One disc a year closes the driven end of a cart's electrics drum and carries its belt reduction. From the drum's axis, x rearward and y up, in mm: a countershaft at (-38.9, 8.1) runs in a housing on the inner face, held by four M5 screws on a 43 mm circle; its open end shows a 32 mm bearing, and a 20 mm collar passes out. An 86 mm stepper (73 mm pilot, M6 on a 69.6 mm square) drives it by a belt that needs 89.7 mm between centres, plus adjustment, and pulls with up to 200 N, 15.5 mm outside the disc. The second belt pulls rearward and 40 degrees down with up to 700 N, 34.5 mm outside the disc. Shells of 113.5 mm inside radius take six M4 screws round the rim. Outside, a cradle takes M6 at (±82, -56) and (0, -76), and a guard M5 at (45, 53), (96, -5) and (-90, -32); inside, a deck takes M5 at (±50, -62).

The disc is a flat 227 mm round, laser cut from 8 mm 6061-T6. The rim screws settle the thickness: an M4 thread in the edge leaves 2 mm of metal on each side. The same plate gives the cradle's, guard's and deck's screws full threads, so no loose nuts are needed there.

The countershaft's hole is 28 mm. It clears the collar by 4 mm all round, yet covers the bearing's outer ring by 2 mm, so the disc also closes the housing.

The motor sits level with the countershaft, 89.7 mm behind it. Its pilot and four bolt holes are slots with 4 mm of travel, which tension the belt.

The second belt pulls 42.5 mm from the inner face, where the housing is seated, and tilts it with 700 x 42.5 = 30 N m. The first belt adds at most 200 x 23.5 = 5 N m. The screws stand on a 30.4 mm square, and the pull runs nearly along its diagonal, so the rear lower screw takes almost all of the tension: 35 N m over 43 mm, about 800 N, still little for an M5. The small holes are drilled in a jig after cutting.

CAD program (FreeCAD, mm):

```python
"""Drive disc."""

import FreeCAD as App
import Part
from FreeCAD import Vector
from math import cos, pi, radians, sin, sqrt, tan

WHEEL_D = 360
AXLE_Z = WHEEL_D / 2
LIP_D = 28
DRUM_Y = -90
DRUM_Z = 280
DRUM_R = 115
SHELL_T = 1.5
DISC_T = 8
DISC_R = DRUM_R - SHELL_T
RIM_SCREWS = (20, 90, 160)
CRADLE_SCREWS = ((-82, -56), (0, -76), (82, -56))
HTD5 = 5
MOTOR_TEETH = 18
BRASS_TEETH = 72
PINION_TEETH = 20
AXLE_TEETH = 80
FIRST_BELT = 425
SECOND_BELT = 600
COUNTER_ANGLE = 40
HOUSING_PCD = 43
NEMA34_SQUARE = 69.6
NEMA34_PILOT = 73


def pitch_d(teeth, pitch):
    return teeth * pitch / pi


def centres(belt, small, large):
    """Centre distance of two pulleys of 5 mm pitch in a belt of stock length."""
    d, D = pitch_d(small, HTD5), pitch_d(large, HTD5)
    free = belt - pi * (d + D) / 2
    return (free + sqrt(free**2 - 2 * (D - d) ** 2)) / 4


FIRST_SPAN, SECOND_SPAN = centres(FIRST_BELT, MOTOR_TEETH, BRASS_TEETH), centres(SECOND_BELT, PINION_TEETH, AXLE_TEETH)
COUNTER_Y, COUNTER_Z = -SECOND_SPAN * cos(radians(COUNTER_ANGLE)), AXLE_Z + SECOND_SPAN * sin(radians(COUNTER_ANGLE))
MOTOR_Y = COUNTER_Y + FIRST_SPAN
GUARD_PILLARS = ((45, 53), (96, -5), (-90, -32))
DECK_SCREW_Y = 50
DECK_SCREW_Z = 218
PITCH = {3: 0.5, 4: 0.7, 5: 0.8, 6: 1, 8: 1.25, 10: 1.5, 12: 1.75}
CLEAR = {3: 3.4, 4: 4.5, 5: 5.5, 6: 6.6, 8: 9, 10: 11}
POINT = 1 / tan(radians(59))  # height of a drill's point, a unit of radius
BOTH = (-1, 1)


def polar(r, angle):
    return r * cos(radians(angle)), r * sin(radians(angle))


def square(side):
    return [(a * side / 2, b * side / 2) for a in BOTH for b in BOTH]


def tapped(at, along, m, thread):
    """A thread so long; the drill goes three pitches deeper."""
    p = PITCH[m]
    r = round(m - p + 0.01, 1) / 2
    depth = thread + 3 * p + m / 4
    shoulder = depth - r * POINT
    tap = Part.makeCylinder(m / 2, thread + 1, at - along, along)
    drill = Part.makeCylinder(r, shoulder + 1, at - along, along)
    point = Part.makeCone(r, 0, r * POINT, at + along * shoulder, along)
    return drill.fuse(point).fuse(tap)


def down(points, d):
    """Holes of diameter d right through the disc."""
    return [Part.makeCylinder(d / 2, DISC_T + 2, Vector(x, y, -1)) for x, y in points]


def slot(at, slide, d):
    """A slot along X through the disc, for a diameter d that slides so far."""
    x, y = at
    a, r, z = slide / 2, d / 2, -1
    outline = Part.Wire([
        Part.LineSegment(Vector(x - a, y - r, z), Vector(x + a, y - r, z)).toShape(),
        Part.Arc(Vector(x + a, y - r, z), Vector(x + a + r, y, z), Vector(x + a, y + r, z)).toShape(),
        Part.LineSegment(Vector(x + a, y + r, z), Vector(x - a, y + r, z)).toShape(),
        Part.Arc(Vector(x - a, y + r, z), Vector(x - a - r, y, z), Vector(x - a, y - r, z)).toShape(),
    ])
    return Part.Face(outline).extrude(Vector(0, 0, DISC_T + 2))


COUNTER_AT, MOTOR_AT = (COUNTER_Y - DRUM_Y, COUNTER_Z - DRUM_Z), (MOTOR_Y - DRUM_Y, COUNTER_Z - DRUM_Z)
HOUSING_SCREWS = square(HOUSING_PCD / sqrt(2))
DECK_SCREWS = [(s * DECK_SCREW_Y, DECK_SCREW_Z - DRUM_Z) for s in BOTH]
RIM_ANGLES = [a + half for half in (0, 180) for a in RIM_SCREWS]


def shifted(points, by):
    return [(x + by[0], y + by[1]) for x, y in points]


def drive_disc_slots():
    """The NEMA 34 motor (69.6 square, 73 pilot) slides in slots to tension the first belt."""
    slide = 4
    screws = shifted(square(NEMA34_SQUARE), MOTOR_AT)
    return [slot(MOTOR_AT, slide, NEMA34_PILOT + 0.3)] + [slot(at, slide, CLEAR[6]) for at in screws]


disc_holes = (down(CRADLE_SCREWS, 6) + down(DECK_SCREWS, 5)
              + [tapped(Vector(*polar(DISC_R, a), DISC_T / 2), Vector(*polar(-1, a), 0), 4, 8) for a in RIM_ANGLES])
drive_disc_holes = disc_holes + down(shifted(HOUSING_SCREWS, COUNTER_AT), CLEAR[5]) + down(GUARD_PILLARS, 5)

disc = Part.makeCylinder(DISC_R, DISC_T)
result = disc.cut(down([COUNTER_AT], LIP_D) + drive_disc_slots() + drive_disc_holes)
Part.show(result)
```
